Background: a pool cleaner rolls on undriven wheels, and this hub belongs to the free-running one on each axle. It should turn as easily as a plain wet bearing allows.

- Pin: stainless, 5 across. The wheel sits between a fixed face and the pin's head, 8.5 across, which are 16.8 apart; 0.8 of that is play.
- Tyre, moulded on in a tool shared with another hub: rim 44 across and 16 wide, with a middle rib 46 across and about 2.2 wide.
- Load: 25 N when set down on land full of water.
- Chlorinated water and sand, no lubrication.
- Two per machine, so 100,000 a year.

Low drag means a small bearing radius, so the hub runs straight on the 5 mm pin. The bore is 5.3 across and opens slightly toward both ends, for draft. It is the full 16 long, which steadies the wheel and keeps the pressure at 25 / (5 x 16) = 0.3 MPa, little for polypropylene.

A boss 10 across, a 2.4 mm web and the rim would be enough for a straight load. Six ribs on each side of the web stiffen it against side knocks, and use less plastic than a solid disc, which would also show sink marks.

Both sides are alike, so the injection mould parts through the web and the wheel can't be fitted the wrong way round.

The part in FreeCAD (millimetres):

```python
"""Wheel hub."""

import math
import FreeCAD as App
import Part
from FreeCAD import Vector

DRAFT = 1  # degrees, on walls along a mould's pull


def tan(degrees):
    return math.tan(math.radians(degrees))


WHEEL_W = 16
AXLE_D = 5
RIM_D = 44


def turned(*profile):
    """A body of revolution about z from corners (radius, z)."""
    points = [Vector(r, 0, z) for r, z in profile]
    face = Part.Face(Part.makePolygon(points + points[:1]))
    return face.revolve(Vector(0, 0, 0), Vector(0, 0, 1), 360)


def block(length, width, z0, z1, draft=DRAFT):
    """A block that narrows from z0 toward z1."""
    less = abs(z1 - z0) * tan(draft)
    wires = []
    for z, by in ((z0, 0), (z1, less)):
        x, y = length / 2 - by, width / 2 - by
        corners = [Vector(-x, -y, z), Vector(x, -y, z), Vector(x, y, z), Vector(-x, y, z)]
        wires.append(Part.makePolygon(corners + corners[:1]))
    return Part.makeLoft(wires, True, True)


def rim_half():
    """Corners (radius, z) of a wheel's rim, from its web to the key that the tyre covers."""
    half, r = WHEEL_W / 2, RIM_D / 2
    return [(r - 2.4, 1.2), (r - 2.2, half), (r - 0.1, half), (r, 1.2), (r + 1, 1.1), (r + 1.05, 0)]


half, bore = WHEEL_W / 2, AXLE_D / 2 + 0.15
side = [(bore, 0), (bore + 0.08, half - 0.4), (bore + 0.5, half), (5, half), (5.15, 1.2), *rim_half()]
hub = turned(*side, *[(a, -z) for a, z in side[-2:0:-1]])
spokes = []
for way in (1, -1):
    spoke = block(16.6, 1.6, 0, way * (half - 1.5)).translated(Vector(12.4, 0, 0))
    for i in range(6):
        spokes.append(spoke.rotated(Vector(0, 0, 0), Vector(0, 0, 1), i * 60))

result = hub.multiFuse(spokes).removeSplitter()
Part.show(result)
```
